- Job: close the open side of a forearm channel on a therapy robot, holding in a telescoping beam.
- Datum: elbow axis on the channel's centreline; distances run toward the hand, mm.
- Channel: from −50 to 172, 92 wide, with 8 mm corner radii at the elbow end and 2 mm at the other. M4 threads at −36, 62 and 160, each 40.5 either side of centre.
- Beam: 70 wide, 0.4 mm below the channel's rim. A 5 mm slot in its 2 mm wall faces this part. A fixed M4 × 6 stop screw must enter the slot at 100.
- Two M4 button heads on the beam, 17 either side of centre, come back to 165 at the shortest setting.
- A sideways peak force at the hand presses about 700 N on the part near its hand end.
- The patient's side is wiped clean. 100 a year.

This is a flat cover that also acts as the fourth wall of a slide. I cut it from 4 mm 5052-H32 plate to the channel's outline, 222 × 92 mm, and powder coat it.

The 700 N load arrives near the beam's edges, 35 mm from centre, while the screws stand at 40.5 mm. Half the load bends the plate over only 5.5 mm: 350 N × 5.5 mm = 1.9 Nm. Over a 30 mm strip of 4 mm plate that is about 24 MPa. Lengthwise it is more: the beam tilts in its play and bears at the channel's mouth, at 172, which is 12 mm beyond the last screws. There 350 N × 12 mm = 4.2 Nm falls on the 23 mm of plate beside the notch, less the 4.5 mm hole, and gives about 85 MPa. 5052-H32 yields at about 190 MPa, so the plate holds.

A notch 46 mm wide and 13 mm deep in the hand end clears the two button heads at the shortest setting. It lies between the screw rows, so the loaded edges keep their support.

Six 4.5 mm holes take the fixing screws. The stop screw has its own M4 thread in the plate. With 4 mm of plate, an M4 × 6 screw reaches 2 mm beyond, into the beam's slot.

The part in build123d (millimetres):

```python
"""Sleeve lid. The elbow axis is at x = 0 and the hand lies toward -x; the face at z = 4 lies on the channel, and z = 0 faces the patient."""

from build123d import *

SIDES = (-1, 1)
CLEARANCE = {2.5: 2.9, 3: 3.4, 4: 4.5, 5: 5.5, 6: 6.6, 8: 9, 10: 11}
SLEEVE_H = 92
SLEEVE_FRONT = 172
SLEEVE_REAR = 50
SLEEVE_LID_T = 4
SLEEVE_SCREWS = [(x, side * 40.5) for x in (-160, -62, 36) for side in SIDES]
BEAM_STOP_AT = 100
PLUG_SCREWS = (-17, 17)
DOWN = (Align.CENTER, Align.CENTER, Align.MAX)


def top(z):
    return Plane.XY.offset(z)


def drill(face, spots, diameter, depth):
    with Locations(face), Locations(*spots):
        Cylinder(diameter / 2, depth, align=DOWN, mode=Mode.SUBTRACT)


def outline(points):
    """A polygon; a third number rounds that corner."""
    twice_area = sum(a[0] * b[1] - a[1] * b[0] for a, b in zip(points, points[1:] + points[:1]))
    with BuildSketch() as sketch:
        Polygon(*(p[:2] for p in (points if twice_area > 0 else points[::-1])), align=None)
        for x, y, radius in (p for p in points if len(p) == 3):
            fillet(sketch.vertices().sort_by_distance((x, y, 0))[0], radius)
    return sketch.sketch


def symmetric(half):
    """The corners of an outline that is symmetric about X, from those of one half."""
    return half + [(p[0], -p[1], *p[2:]) for p in reversed(half)]


def sleeve_plan():
    return outline(symmetric([(-SLEEVE_FRONT, -SLEEVE_H / 2, 2), (SLEEVE_REAR, -SLEEVE_H / 2, 8)]))


with BuildPart() as lid:
    with BuildSketch():
        add(sleeve_plan())
        with Locations((-SLEEVE_FRONT, 0)):  # room for the beam's two button heads at the shortest setting
            RectangleRounded(26, 2 * PLUG_SCREWS[1] + 12, 5, mode=Mode.SUBTRACT)
    extrude(amount=SLEEVE_LID_T)
    drill(top(SLEEVE_LID_T), SLEEVE_SCREWS, CLEARANCE[4], SLEEVE_LID_T)
    drill(top(SLEEVE_LID_T), [(-BEAM_STOP_AT, 0)], 4, SLEEVE_LID_T)

result = lid.part
```
